Design the shelf that carries the soft-serve freezer behind the chamber wall; 200 a year. Datum: kiosk centre, x across, y back from the wall's rear face.

It lies on level rails at y 0–40 and 508–548, and outside x = ±448.5. Posts fill the four corners where these rails meet.

On top:
- freezer stands, M5 at x −64 and 308, y 98 and 302
- gearbox bracket, M6 at x 67 and 177, y 385

Underneath, a pump rack: M5 at x 16 and 332, y 468. All screws are driven from the equipment's side.

Passing through:
- drain pipes of 16 mm at (−235, 98) and (40, 138)
- a row of hoses 104 mm wide at (−250, 378)
- four cables of 4 mm at (−250, 346), beside the hoses
- cables and pipes within 55 × 100 mm at (380, 328)

An electrical box stands below x 300–444, as far back as y 208; no open hole may lie over it. The freezer with its mix weighs 70 kg. Expect drips.

Everything here is flat, so one laser-cut sheet does it: 3 mm S235, 895 × 528 mm, welded to the side and rear rails. It clears the posts by 1 mm. Between them a tab on each side reaches 25 mm on to the side rail, so that all four edges are carried.

3 mm holds fewer than four threads of M5. The holes are therefore 6.4 and 8.7 mm, for clinch nuts M5 and M6.

Hoses and cables get two openings of 120 × 60 mm with 15 mm corners, which an edge profile can follow. Neither lies over the electrical box. The drain holes are 22 mm, 3 mm clear all round.

The weak point is stiffness. Were all four edges held by welds, 700 N at the middle of the 468 mm span would give 0.0072 × 700 × 468² / 519 000 = 2.1 mm. The front edge only rests on its rail, so I expect about 3 mm. The feet spread the load, so I accept that and will measure it.

The part in build123d (millimetres):

```python
"""Shelf. z = 0 is its underside; y = 0 lies 38 behind the wall's rear face, so each y here is 38 less than in the brief."""

from build123d import *

SIDE = 490
REAR = 510  # rear face of the rear posts and rail
SKIN = 1.5
INNER = SIDE - SKIN
WALL_Y = -40
WALL = 2
TUBE = 40
POST_X = INNER - TUBE / 2
SPAN_X = INNER - TUBE
MIDDLE_POST_Y = WALL_Y + WALL + TUBE / 2
REAR_POST_Y = REAR - TUBE / 2
CLINCH = {3: (4.2, 6.3, 1.5), 4: (5.4, 7.9, 2), 5: (6.4, 8.7, 2), 6: (8.7, 11, 4)}  # self-clinching nuts: hole, body, height
M3_CLINCH, M4_CLINCH, M5_CLINCH, M6_CLINCH = (sizes[0] for sizes in CLINCH.values())
NICHE_DRAIN_AT = (-235, 60)
PAN_DRAIN_AT = (40, 100)
SPIGOT = (16, 1.5, 35)  # outside, wall, length
SPOUT_X = 122
CYLINDER = (100, 90, 300)  # outside, bore, length: 1.9 litres
NOSE_Y = -43
BACK_LENGTH = 30
THERMAL_BREAK = 10
BRACKET_Y = NOSE_Y + CYLINDER[2] + BACK_LENGTH + THERMAL_BREAK
BRACKET_FEET = [(-55, 50), (55, 50)]
STAND_Y = (30, 294)
STAND_FEET = [(x, y) for x in (-186, 186) for y in (STAND_Y[0] + 30, STAND_Y[1] - 30)]
PUMP_X = [30 + 48 * k for k in range(7)]  # the rinse water and six jams
PUMP_Y = 400
PUMP_RACK_FEET = [(x, PUMP_Y + 30) for x in (PUMP_X[0] - 14, PUMP_X[-1] + 14)]


def shifted(points, x, y):
    return [(u + x, v + y) for u, v in points]


def disc(d, *centres):
    with BuildSketch() as sketch:
        with Locations(*(centres or [(0, 0)])):
            Circle(d / 2)
    return sketch.sketch


def rect(x0, x1, y0, y1, r=0):
    with BuildSketch() as sketch:
        with Locations(((x0 + x1) / 2, (y0 + y1) / 2)):
            RectangleRounded(abs(x1 - x0), abs(y1 - y0), r) if r else Rectangle(abs(x1 - x0), abs(y1 - y0))
    return sketch.sketch


def centred(width, height, r=0, at=(0, 0)):
    return rect(at[0] - width / 2, at[0] + width / 2, at[1] - height / 2, at[1] + height / 2, r)


ALONG_Y = Plane.XZ  # sketches in x and z; its normal is -y


def pad(sketch, start, end, plane=Plane.XY, mode=Mode.ADD):
    """Extrudes a sketch between two coordinates along x, y or z, whichever is square to the plane."""
    way = plane.z_dir * (-1 if plane is ALONG_Y else 1)
    extrude((Pos(way * start) * plane.location * sketch).faces(), amount=end - start, dir=way, mode=mode)


def cut(sketch, start, end, plane=Plane.XY):
    pad(sketch, start, end, plane, Mode.SUBTRACT)


SHELF_WAY, SHELF_WAYS = (120, 60, 15), [Pos(-250, 330), Pos(380, 290) * Rot(0, 0, 90)]  # for hoses, cables and pipes; neither lies over the electrical box

with BuildPart() as shelf:
    pad(rect(-SPAN_X + 1, SPAN_X - 1, WALL_Y + WALL, REAR - 20), 0, 3)
    for side in (-1, 1):
        pad(rect(side * (SPAN_X - 1), side * (POST_X + 5), MIDDLE_POST_Y + 25, REAR_POST_Y - 25), 0, 3)
    for at in SHELF_WAYS:
        cut(at * centred(*SHELF_WAY), 0, 3)
    cut(disc(SPIGOT[0] + 6, NICHE_DRAIN_AT, PAN_DRAIN_AT), 0, 3)
    cut(disc(M5_CLINCH, *shifted(STAND_FEET, SPOUT_X, 0), *PUMP_RACK_FEET), 0, 3)
    cut(disc(M6_CLINCH, *shifted(BRACKET_FEET, SPOUT_X, BRACKET_Y)), 0, 3)

result = shelf.part
```
